A seated museum figure rests on a frame hidden inside a magnet-shaped cover. This part carries the seat plate from two posts. Heights are from the stage, x and y from the seat's middle, y to the back.

- Stands on two steel plates, tops at 195, each 75 × 95, centred on x ±224, y 0.
- Carries a steel seat plate, underside at 537, 132 wide, from y −46 to 52.
- Must leave the plate's cable opening free: 84 wide, y 0 to 44.
- Room inside the cover: between radii 93 and 171 about (x ±92, height 374), with straight legs below and a straight top between; y −50 to 12.
- Load: 21 kg, and 25 N m tipping forward.
- Indoors, painted; 2 a year.

The load has to go round two corners inside a narrow cover, so one bent tube does it without mitred joints. Mild steel S235 welds to the plates at both ends and on top.

I take 40 mm square tube with 2 mm walls. The weight on a 448 mm span gives 206 × 448 / 4 = 23 N m, or about 7 MPa. Half the tipping moment twists each side: 12,500 / (2 × 38² × 2) = 2 MPa. Strength is ample, and the closed section keeps the seat from rocking.

The two bends have a centre-line radius of 132, which follows the cover's corners. The legs clear its side walls by 19 mm. The tube stands at y −22, so its rear face is 2 mm in front of the cable opening. Both ends are cut square and stay open.

CAD program (CadQuery, mm):

```python
"""Seat hoop. Heights count from the stage; y counts from the tube's centre line, which stands at y -22 from the seat's middle."""

import cadquery as cq

POLE_X = 224
POLE_H = 187
POLE_PLATE = 8
HOOP = 40
HOOP_WALL = 2
HOOP_R = 132
HOOP_TOP = 537

foot, top = POLE_H + POLE_PLATE, HOOP_TOP - HOOP / 2
path = (
    cq.Workplane("XZ")
    .moveTo(-POLE_X, foot)
    .lineTo(-POLE_X, top - HOOP_R)
    .tangentArcPoint((-POLE_X + HOOP_R, top), relative=False)
    .lineTo(POLE_X - HOOP_R, top)
    .tangentArcPoint((POLE_X, top - HOOP_R), relative=False)
    .lineTo(POLE_X, foot)
    .wire()
)

bore = cq.Sketch().rect(HOOP - 2 * HOOP_WALL, HOOP - 2 * HOOP_WALL).vertices().fillet(HOOP_WALL).reset()
profile = cq.Sketch().rect(HOOP, HOOP).vertices().fillet(2 * HOOP_WALL).reset().face(bore, mode="s")

result = cq.Workplane("XY", origin=(-POLE_X, 0, foot)).placeSketch(profile).sweep(path)
```
